A cabinet door turns on two of these pins, 400 mm apart on one vertical axis, and can be lifted off them when open. Measured from the top of the cabinet's curled leaf, that leaf has a 6 mm bore reaching 60 mm down, and the door's leaf has a 6 mm bore from 1.5 to 61.5 mm up; the pin must stay in the lower one when the door is lifted. The door weighs an estimated 4.3 kg, so a pin carries up to 42 N downward and 19 N sideways, indoors, and 6,000 pins are needed a year.

The two halves have different jobs, so they have different diameters. The lower 55 mm is knurled to 6.1 mm and pressed into the 6 mm bore, where it stays when the door is lifted off. The upper half is a plain 5.8 mm journal with 0.2 mm of play.

A collar 10 mm across and 1.5 mm thick fills the gap between the leaves. The door turns on it, so the ends of the two curls do not rub on each other.

The journal ends 55 mm up, inside the door's leaf. Even if the whole side force acted at its tip, bending would be 19 × 55 / (π × 5.8³ / 32) = 55 MPa, low for this steel. Chamfers of 0.8 mm at both ends help the pressing and the hanging of the door.

Cold heading upsets the collar and reduces the journal with hardly any waste, which suits 6,000 a year; 23MnB4 is a wire grade made for it. Zinc plating is enough indoors.

CAD program (FreeCAD, mm):

```python
"""Hinge pin."""

import FreeCAD as App
import Part
from FreeCAD import Vector

HINGE_PIN = 6
HINGE_COLLAR = 1.5
HINGE_KNURL, HINGE_JOURNAL, HINGE_COLLAR_D, HINGE_REACH, HINGE_POINT = HINGE_PIN + 0.1, HINGE_PIN - 0.2, 10, 55, 0.8

knurl = Part.makeCylinder(HINGE_KNURL / 2, HINGE_REACH, Vector(0, 0, -HINGE_REACH))
journal = Part.makeCylinder(HINGE_JOURNAL / 2, HINGE_REACH)
pin = knurl.fuse(journal).removeSplitter()

ends = [e for e in pin.Edges if abs(e.CenterOfMass.z) > HINGE_REACH - 0.01]
pin = pin.makeChamfer(HINGE_POINT, ends)

collar = Part.makeCylinder(HINGE_COLLAR_D / 2, HINGE_COLLAR)
pin = pin.fuse(collar).removeSplitter()

result = pin
Part.show(result)
```
